A video transmitter in a small drone gives off 3 W and has to pass that heat from its flat back, 22 × 28 mm, into the ground copper of the circuit board below. Two M2 screws draw the two together, at (−7.5, −10.5) and (7.5, 10.5) mm from the transmitter's centre; the faces are not perfectly flat, the craft vibrates, and 3,000 are needed a year.

Two hard faces would touch at a few points only, and paste would be messy to apply and to service. A soft silicone sheet fills the unevenness and stays put under the screws.

I take a glass-reinforced grade of 3 W/m K, 0.5 mm thick, and cover the whole back of the transmitter. After the holes and corners that leaves about 600 mm², so the drop across the sheet is 3 W × 0.0005 m ÷ (3 W/m K × 0.0006 m²) = 0.8 K. A thinner sheet would gain less than a degree.

It is die-cut in one stroke. The 3 mm holes give the M2 screws 0.5 mm all round, so the sheet can be laid by hand without catching a thread, and leave 2 mm of material to the edges. The corners are rounded 2 mm.

The part in OpenSCAD (millimetres):

```openscad
// Thermal pad.

$fn = 96;

PAD_CORNER = 2;
VTX = [22, 28];
VTX_HOLES = [[-7.5, -10.5], [7.5, 10.5]];
VTX_HOLE_D = 3;
THERMAL_PAD_T = 0.5;

module pad(size, corner, holes, d) {
    linear_extrude(THERMAL_PAD_T)
        difference() {
            offset(r = corner)
                square([size.x - 2 * corner, size.y - 2 * corner], center = true);
            for (p = holes)
                translate(p)
                    circle(d = d);
        }
}

pad(VTX, PAD_CORNER, VTX_HOLES, VTX_HOLE_D);
```
